- The floating plate that carries a drone's camera cage on six rubber dampers.
- Datum: craft centre, x forward, z = 0 on the main plate's top. This part's underside lies at z = 8.
- Dampers at x = 46.7, 59.3 and 73.6, y = ±22: neck 6.6 mm, groove 2 mm wide, head 8.4 mm pulled up from below.
- Two upright cheeks, 2 mm thick, with inner faces at y = ±10. Each has slots 3.95 mm long and 2.1 mm high at x = 54 and 75, centred at z = 9. They must sit without play.
- A camera 20 mm wide tilts between the cheeks.
- M2 heads, 1.3 mm high, may stand on the cheeks' outsides at x = 61 to 70, at this plate's height.
- A screw at (45.4, 0), below, is driven from above.
- Load: about 35 g at 5 g.
- Yearly need: 2,000.

Play between this plate and the cheeks would shake the camera behind the dampers, so the joint is a press fit. Four tabs, 4 mm wide, enter slots of 3.95 mm. They end 0.2 mm short of the cheeks' inner faces, so they can't touch the camera. Round reliefs of 1.7 mm at their roots let the cheeks seat fully.

The dampers' groove asks for 2 mm sheet. Phenolic laminate carries the 2 N or so easily, and routing can finish the tabs to size in the same set-up. The damper holes are 6.2 mm, to squeeze the necks, with a countersink underneath where the heads enter.

The opening runs out at the front. The cheeks go in through it and slide outward onto the tabs; its rear corners are cut back to x = 47 for that. Beside each cheek a notch reaches y = 14.4, which is 1.1 mm past the M2 heads, but too little to drive those screws with the plate in place. Nor can they go in earlier, as the cheeks must be on their tabs before the camera is between them. So those screws stay out, and one M2 screw a side at the camera's pivot, below this plate, clamps it. A 5 mm hole lets the driver reach the screw below.

The part in CadQuery (millimetres):

```python
"""Upper damper plate. Built with its underside up."""

import cadquery as cq

CENTRE_POST = (45.4, 0)
PLATE_T = 2
LEAD_IN = 0.3
DAMPER_X, DAMPER_Y = (46.7, 59.3, 73.6), 22
DAMPER_SEAT = 6.2
SEAT_CHAMFER = 0.4
LOBES = [(50, 28, 4), (52.7, 26.1, 2), (55.6, 28, 4), (63.2, 28, 4), (66.4, 26.2, 2.5)]
UPPER_BACK = [(39, 0, 120), (41.8, 28, 5)]
UPPER_FRONT = [(69.5, 28, 4), (76, 28, 7), (82.5, 21, 2.5), (77, 13.3, 2)]
ACCESS_HOLE = 5                                                         # over the centre post's screw
CAGE_GAP = 20                                                           # for a 20 mm digital camera
CHEEK_Y = CAGE_GAP / 2 + PLATE_T
TAB_X, TAB_W, TAB_SHORT, TAB_RELIEF = (54, 75), 4, 0.2, 1.7             # the tabs stop short of the camera
UPPER_BAY_X, CHEEK_WAY = 49, (47, 7.4)                                  # a cheek slides outward through this way onto its tabs
KEY_NOTCH_X, KEY_NOTCH_Y = (60.5, 68.5, 71), 14.4                       # room for the M2 heads on a cheek's outside


def both_sides(point):
    return [point, (point[0], -point[1])]


def mirrored(half):
    """The whole outline from its left half."""
    return half + [(x, -y, r) for x, y, r in reversed(half) if y]


def rounded(corners):
    """A sketch of straight edges with a radius at each corner."""
    points = [(x, y) for x, y, _ in corners]
    sketch = cq.Sketch().polygon(points + points[:1])
    for x, y, r in corners:
        if r:
            sketch.reset().vertices(cq.selectors.NearestToPointSelector((x, y, 0))).fillet(r)
    return sketch.reset()


DAMPERS = [place for x in DAMPER_X for place in both_sides((x, DAMPER_Y))]

rear, front = TAB_X
inner, (way_x, way_y), (notch_from, notch_to, notch_end) = CAGE_GAP / 2 + TAB_SHORT, CHEEK_WAY, KEY_NOTCH_X
bay = [(front + TAB_W / 2, inner, LEAD_IN), (front - TAB_W / 2, inner, LEAD_IN), (front - TAB_W / 2, CHEEK_Y, 0),
       (notch_end, CHEEK_Y, 0), (notch_to, KEY_NOTCH_Y, 0.8), (notch_from, KEY_NOTCH_Y, 0.8), (notch_from, CHEEK_Y, 0),
       (rear + TAB_W / 2, CHEEK_Y, 0), (rear + TAB_W / 2, inner, LEAD_IN), (rear - TAB_W / 2, inner, LEAD_IN), (rear - TAB_W / 2, CHEEK_Y, 0),
       (way_x, CHEEK_Y, 0.8), (way_x, way_y, 0.8), (UPPER_BAY_X, way_y, 0.8)]
roots = [rear - (TAB_W + TAB_RELIEF) / 2, rear + (TAB_W + TAB_RELIEF) / 2, front - (TAB_W + TAB_RELIEF) / 2]

result = (
    cq.Workplane("XY")
    .placeSketch(rounded(mirrored(UPPER_BACK + LOBES + UPPER_FRONT + bay)))
    .extrude(PLATE_T)
    .faces(">Z").workplane(origin=(0, 0, 0))
    .pushPoints([place for x in roots for place in both_sides((x, CHEEK_Y))])
    .hole(TAB_RELIEF)                                               # lets the cheek seat at the tab's root
    .pushPoints(DAMPERS)
    .cskHole(DAMPER_SEAT, DAMPER_SEAT + 2 * SEAT_CHAMFER, 90)
    .pushPoints([CENTRE_POST])
    .hole(ACCESS_HOLE)
)
```
